A flooded thruster motor has its magnet outside its stator. This cup carries the magnet, turns the propeller and closes the magnetic circuit. Depths are from its closed end's outer face.

- Magnet ring: 12 poles, 28.9 x 26 x 15 mm, from 6.5 to 21.5 deep, glued in. The field in the gap peaks near 1 T.
- Shaft: 4.00 mm, ending flush with the outer face. Peak torque 0.38 N m.
- A bush flange, 9.5 mm across, faces the cup's floor at 4.25 deep and takes thrust. Leave about 0.1 mm.
- A fixed rim starts at 24 deep.
- The propeller's hub, 36 mm outside, slips over the cup and needs about 1.4 mm of wall. Two M3 x 6 screws on a 20 mm circle hold it through 3 mm of hub. The hub covers the closed end and has four 4 mm holes at a radius of 7.5 mm, 60° to either side of each screw.
- With the closed end up, trapped air must escape.
- Fresh water; 12 a year.

The wall has to carry flux and live in water, so I take stainless 430, which is magnetic; the common 316 is not. The can is turned, with bore, outside and shaft seat cut in one chucking so that they run true.

A pole is π × 26 / 12 = 6.8 mm wide. Half its flux, 0.64 × 3.4 mm × 1 T, passes through the 2 mm wall at about 1.1 T, below saturation. That makes the can 33 mm outside on a bore of 29, and leaves the hub its wall.

The floor is 4.15 mm thick. It gives the bush its 0.1 mm and the propeller screws their 3 mm of thread. The shaft's hole is 3.97 mm, a press fit. Even at 100 MPa of pressure it passes 0.15 × 100 × π × 4² × 4.15 / 2 = 1.6 N m.

Four 4 mm vents at a radius of 7.5 mm let air out, and lie just outside the bush's flange. The can is 23 mm long and stops 1 mm short of the fixed rim.

The model, in FreeCAD:

```python
"""Rotor can. The closed end's outer face is at z = 8, and depths run down from it; the open end is at z = -15."""

import math
import FreeCAD as App
import Part
from FreeCAD import Vector

SIDES = (-1, 1)  # of the shaft, for the two propeller screws
BREAK = 0.5
CAN_D, CAN_BORE, CAN_Z, CAN_FLOOR, CAN_TOP = 33, 29, -15, 3.85, 8  # the can's wall carries the magnet's flux
SHAFT_BORE = 3.97
PROP_SCREW_R = 10
VENT_D, VENT_R, VENT_ANGLES = 4, 7.5, (60, 120, 240, 300)  # through the can's floor and the hub: air leaves an upright motor, and water reaches stator and bush


def polar(r, angle):
    return r * math.cos(math.radians(angle)), r * math.sin(math.radians(angle))


def turned(*points):
    """A profile of (radius, z), revolved about z."""
    corners = [Vector(r, 0, z) for r, z in points]
    profile = Part.Face(Part.makePolygon(corners + corners[:1]))
    return profile.revolve(Vector(0, 0, 0), Vector(0, 0, 1), 360)


def hole(x, y, radius):
    """A cutter through the can's floor."""
    return Part.makeCylinder(radius, CAN_TOP - CAN_FLOOR + 2, Vector(x, y, CAN_FLOOR - 1))


VENTS = [polar(VENT_R, a) for a in VENT_ANGLES]

can = turned((SHAFT_BORE / 2, CAN_FLOOR), (CAN_BORE / 2, CAN_FLOOR), (CAN_BORE / 2, CAN_Z), (CAN_D / 2, CAN_Z), (CAN_D / 2, CAN_TOP - BREAK), (CAN_D / 2 - BREAK, CAN_TOP), (SHAFT_BORE / 2, CAN_TOP))
can = can.cut([hole(s * PROP_SCREW_R, 0, 1.5) for s in SIDES])
can = can.cut([hole(x, y, VENT_D / 2) for x, y in VENTS])

result = can
Part.show(result)
```
